This dial shows which tool weight, 9 to 15 kg, a spring balancer is set to. It is driven by the balancer's spindle.

- The spindle turns 3.7 times over the range. The reading must not repeat.
- Pinion on the spindle: 11 teeth, module 0.8, 20°, profile shift +0.4. Its axis is 20 mm below the dial's. It reaches 2.5 mm above the recess floor.
- Pivot: fixed shoulder screw, shoulder Ø7 × 3 mm from the recess floor, head Ø11 × 2.7 mm.
- Room: round recess Ø62 at the floor, 7.5 mm deep, centred on the pivot.
- It is read from the front against a fixed mark at the recess's lower edge.
- Hand-slow motion, negligible load, no lubrication, indoors.
- 20,000 a year.

The reading must stay within one turn, and that decides the gear. At 20 mm centres an outside gear would have 39 teeth and turn 3.7 × 11 / 39 = 1.04 times. Inside teeth give 61 and 0.67 turn, so I put the teeth inside a cup.

The dial is moulded in acetal, which runs dry on the screw and pinion. It is 57 mm across and 6 mm thick, with a 2 mm front wall and teeth 4 mm deep, so the pinion's end stays clear of the wall.

The hub has a 7.2 mm bore and is 2.6 mm thick under the screw head. The 3 mm shoulder therefore leaves 0.4 mm of end play, and the head sinks below the face.

Nine ticks, 30° apart, span the 240° that the dial turns from 9 to 15 kg. At 31° they would span 248°, and a dial set right at 9 kg would read 0.2 kg low at 15 kg. The ticks are sunk 0.3 mm into the face together with the arc that joins them.

Ticks alone would not show a weight, for the 9 kg end couldn't be told from the 15 kg end. So the first tick has a 15, the fifth a 12 and the last a 9, each 5 mm high and sunk 0.3 mm, in the 8 mm between the ticks and the rim. Their feet point to the rim, so each stands upright when it comes to the mark.

The model, in FreeCAD:

```python
"""Dial."""

import FreeCAD as App
import Part
from FreeCAD import Vector
from math import acos, cos, degrees, pi, radians, sin, tan


def slope(angle):
    return tan(radians(angle))


def polar(r, angle):
    return Vector(r * cos(radians(angle)), r * sin(radians(angle)), 0)


DIAL_R, DIAL_T, DIAL_WALL, DIAL_PLAY = 28.5, 6, 2, 0.2
SCALE_R, TICK_L, TICKS, TICK_FIRST, TICK_STEP, TICK_W, TICK_DEPTH = 15, 5, 9, 60, 30, 0.6, 0.3  # from 15 kg at the first tick to 9 kg at the last
FIGURES, FIGURE_R, FIGURE_H, DIGIT_STEP = {0: "15", 4: "12", 8: "9"}, 24, 5, 3.4  # by tick, counted from 0
# Each digit's line, across and up from its middle, in half heights
DIGITS = {
    "1": [(-0.5, 1), (0, 1), (0, -1), (-0.5, -1), (0.5, -1)],
    "2": [(-0.5, 1), (0.5, 1), (0.5, 0), (-0.5, 0), (-0.5, -1), (0.5, -1)],
    "5": [(0.5, 1), (-0.5, 1), (-0.5, 0), (0.5, 0), (0.5, -1), (-0.5, -1)],
    "9": [(0.5, 0), (-0.5, 0), (-0.5, 1), (0.5, 1), (0.5, -1), (-0.5, -1)],
}
DIAL_SCREW_HEAD = (11, 2.7)
DIAL_SCREW_SHOULDER = (7, 3)
DIAL_MODULE = 0.8
RING_TEETH = 61
PINION_SHIFT = 0.4


def arc(r, start, end):
    """An arc around the origin."""
    return Part.Arc(polar(r, start), polar(r, (start + end) / 2), polar(r, end)).toShape()


def gear(module, teeth, shift, backlash, root_r, tip_r):
    """Involute teeth of 20 degrees, the first on +x."""
    base_r = module * teeth / 2 * cos(radians(20))
    involute = lambda a: tan(a) - a
    at_base = (pi / 2 + 2 * shift * slope(20) - backlash / module) / teeth + involute(radians(20))
    radii = [root_r + (tip_r - root_r) * (k / 4) ** 1.5 for k in range(5)]
    flank = [(r, degrees(at_base - involute(acos(base_r / r)))) for r in radii]
    foot, tip, step = flank[0][1], flank[-1][1], 360 / teeth
    edges = []
    for middle in [k * step for k in range(teeth)]:
        rising, falling = Part.BSplineCurve(), Part.BSplineCurve()
        rising.interpolate([polar(r, middle - a) for r, a in flank])
        falling.interpolate([polar(r, middle + a) for r, a in reversed(flank)])
        edges += [
            rising.toShape(),
            arc(tip_r, middle - tip, middle + tip),
            falling.toShape(),
            arc(root_r, middle + foot, middle + step - foot),
        ]
    return Part.Face(Part.Wire(edges))


head_r, seat = DIAL_SCREW_HEAD[0] / 2 + 0.5, DIAL_SCREW_SHOULDER[1] - 2 * DIAL_PLAY
bore_r, pitch_r, under = DIAL_SCREW_SHOULDER[0] / 2 + 0.1, DIAL_MODULE * RING_TEETH / 2, DIAL_T - DIAL_WALL
tick_z = DIAL_T - TICK_DEPTH

dial = Part.makeCone(DIAL_R, DIAL_R - 0.15, DIAL_T)
dial = dial.makeFillet(0.6, [e for e in dial.Edges if e.CenterOfMass.z > DIAL_T - 0.01])

# Inside teeth
teeth = gear(DIAL_MODULE, RING_TEETH, PINION_SHIFT, -0.2, pitch_r - 0.5 * DIAL_MODULE, pitch_r + (1.25 + PINION_SHIFT) * DIAL_MODULE)
teeth = teeth.rotated(Vector(0, 0, 0), Vector(0, 0, 1), 90)
dial = dial.cut(teeth.extrude(Vector(0, 0, under)))

# Hub
hub_z = seat - DIAL_WALL
hub = Part.makeCylinder(bore_r + DIAL_WALL, hub_z).fuse(
    Part.makeCylinder(head_r + DIAL_WALL, under - hub_z, Vector(0, 0, hub_z)))
dial = dial.fuse(hub).removeSplitter()

# Screw hole
dial = dial.cut(Part.makeCylinder(bore_r, seat))
dial = dial.cut(Part.makeCone(head_r, head_r + 0.1, tick_z - seat, Vector(0, 0, seat)))
dial = dial.cut(Part.makeCylinder(head_r + 1.5, TICK_DEPTH, Vector(0, 0, tick_z)))

# Scale
first, last = TICK_FIRST, TICK_FIRST + (TICKS - 1) * TICK_STEP
inner_r, outer_r = SCALE_R - TICK_W / 2, SCALE_R + TICK_W / 2
slot = Part.Face(Part.Wire([
    arc(outer_r, first, last),
    Part.Arc(polar(outer_r, last), polar(SCALE_R, last) + polar(TICK_W / 2, last + 90), polar(inner_r, last)).toShape(),
    arc(inner_r, last, first),
    Part.Arc(polar(inner_r, first), polar(SCALE_R, first) + polar(TICK_W / 2, first - 90), polar(outer_r, first)).toShape(),
]))
scale = slot.translated(Vector(0, 0, tick_z)).extrude(Vector(0, 0, TICK_DEPTH))
tick = Part.makeBox(TICK_L, TICK_W - 0.1, TICK_DEPTH, Vector(SCALE_R, -(TICK_W - 0.1) / 2, tick_z))
ticks = [tick.rotated(Vector(0, 0, 0), Vector(0, 0, 1), TICK_FIRST + k * TICK_STEP) for k in range(TICKS)]
# Figures, with their feet to the rim: they are read at the dial's lower edge
half, strokes = (FIGURE_H - TICK_W) / 2, []
for k, number in FIGURES.items():
    for n, digit in enumerate(number):
        middle = (n - (len(number) - 1) / 2) * DIGIT_STEP
        for (x0, y0), (x1, y1) in zip(DIGITS[digit], DIGITS[digit][1:]):
            corner = Vector(FIGURE_R - max(y0, y1) * half - TICK_W / 2, middle + min(x0, x1) * half - TICK_W / 2, tick_z)
            stroke = Part.makeBox(abs(y1 - y0) * half + TICK_W, abs(x1 - x0) * half + TICK_W, TICK_DEPTH, corner)
            strokes.append(stroke.rotated(Vector(0, 0, 0), Vector(0, 0, 1), TICK_FIRST + k * TICK_STEP))
dial = dial.cut(scale.multiFuse(ticks + strokes).removeSplitter())

result = dial.removeSplitter()
Part.show(result)
```
